Inner side plate of a powered elbow's frame. Measure x from the elbow axis toward the frame's root, and y across.

- Bearing 35 × 47 × 7 on the axis, put in from outside. It takes up to 1.3 kN.
- Encoder cover over it: a 46.94 spigot 1 high, and three M3 screws on a 54 circle.
- Two cross pieces, 80 wide, at x = 60 and 122: M4 threads at y = ±22, a 5 mm pin at y = 0.
- Circuit-board web at x = 91: M4 threads 14 either side.
- Root block: M6 threads at x = 227, y = ±22, and 5 mm pins at y = ±33. Its shelf is at x = 233.
- A motor's tail passes through at x = 164.7. Its encoder's corner is 25.7 from the motor's axis.
- Seven leads of 3 and 4 mm pass from outside to the board, on opposite sides of the middle in left and right arms. Both arms use the same plate.

Four a year, dry indoor use.

What matters here is the bearing's place relative to the pins. From a laser blank of 10 mm 6061, seat, pin holes and plain holes are therefore milled in one set-up.

The seat is 46.98 across and 8 deep: 7 for the bearing and 1 for the cover's spigot. A 43.5 hole under it leaves a shoulder for the outer ring. At 1.3 kN the seat is pressed by only 1,300 / (47 × 7) = 4 MPa.

Pins at both cross pieces and at the root fix the plate; their holes are reamed 0.02 under size, so the pins stay in. The screws only clamp.

A 56 hole passes the motor's tail, with 2.3 beside the encoder's corner. A window of 30 × 20 on each side of the middle lets the leads in near the board, in either arm. The plate is 86 wide, with 25 mm bevels round the bearing, and ends 0.5 short of the shelf so that the pins alone decide where it sits.

The model, in CadQuery:

```python
"""Elbow rear plate."""

import math
import cadquery as cq

CLEAR = {3: 3.4, 4: 4.5, 5: 5.5, 6: 6.6, 8: 9}
PRESS = 0.02  # taken off a bearing's seat (N7), or the hole of a driven pin
DOWEL = 5
LEAD = 0.5  # lead-in chamfer
JOURNAL = 35
PITCH_BEARING = (JOURNAL, 47, 7)
SIDE_T = 10
SIDE_W = 86
SIDE_CORNER = 25
BLOCK_BOSS = 12
BLOCK_SCREWS = 44
BLOCK_DOWELS = 66  # two a plate place the frame and carry its twist
ROOT_GAP = 0.5
LENGTH, CENTRES = 233, 164.7
SEAT_DEEP, SEAT_HOLE, TAIL_HOLE = 8, 43.5, 56
RUNG_X = (60, 122)
RUNG_SCREWS = 44
WEB_X = sum(RUNG_X) / 2
WEB_SCREWS = 28
WINDOW, WINDOW_AT, WINDOW_R = (30, 20), (85, 24), 6
COVER_PCD = 54
COVER_THREAD = 3


def ring(pcd, count, start=0):
    return [(pcd / 2 * math.cos(a), pcd / 2 * math.sin(a)) for a in (math.radians(start + 360 * k / count) for k in range(count))]


PITCH_SEAT = PITCH_BEARING[1] - PRESS

RUNG_BOLTS = [(x, s * RUNG_SCREWS / 2) for x in RUNG_X for s in (-1, 1)]
RUNG_DOWELS = [(x, 0) for x in RUNG_X]  # line up the two plates' bearing seats
WEB_BOLTS = [(WEB_X + s * WEB_SCREWS / 2, 0) for s in (-1, 1)]
COVER_SCREWS = ring(COVER_PCD, 3, 60)


def root_bolts(pitch=BLOCK_SCREWS):
    return [(LENGTH - BLOCK_BOSS / 2, s * pitch / 2) for s in (-1, 1)]


def side_outline():
    half = SIDE_W / 2
    upper = [(LENGTH - ROOT_GAP, half), (SIDE_CORNER - half, half), (-half, half - SIDE_CORNER)]
    return upper + [(x, -y) for x, y in upper[::-1]]


windows = (
    cq.Workplane("XY")
    .pushPoints([(WINDOW_AT[0], s * WINDOW_AT[1]) for s in (-1, 1)])
    .rect(*WINDOW)
    .extrude(SIDE_T)
    .edges("|Z")
    .fillet(WINDOW_R)
)

# The bearing's seat, and the hole under its shoulder.
side = (
    cq.Workplane("XY")
    .polyline(side_outline())
    .close()
    .extrude(SIDE_T)
    .faces(">Z")
    .workplane(origin=(0, 0, SIDE_T))
    .cboreHole(SEAT_HOLE, PITCH_SEAT, SEAT_DEEP)
    .faces(">Z")
    .edges("%CIRCLE")
    .chamfer(LEAD)
)

result = (
    side.cut(windows)
    .faces(">Z")
    .workplane(origin=(0, 0, SIDE_T))
    .pushPoints([(CENTRES, 0)])
    .hole(TAIL_HOLE)
    .pushPoints(RUNG_BOLTS + WEB_BOLTS)
    .hole(CLEAR[4])
    .pushPoints(root_bolts())
    .hole(CLEAR[6])
    .pushPoints(root_bolts(BLOCK_DOWELS) + RUNG_DOWELS)
    .hole(DOWEL - PRESS)
    .pushPoints(COVER_SCREWS)
    .hole(COVER_THREAD)
)
```
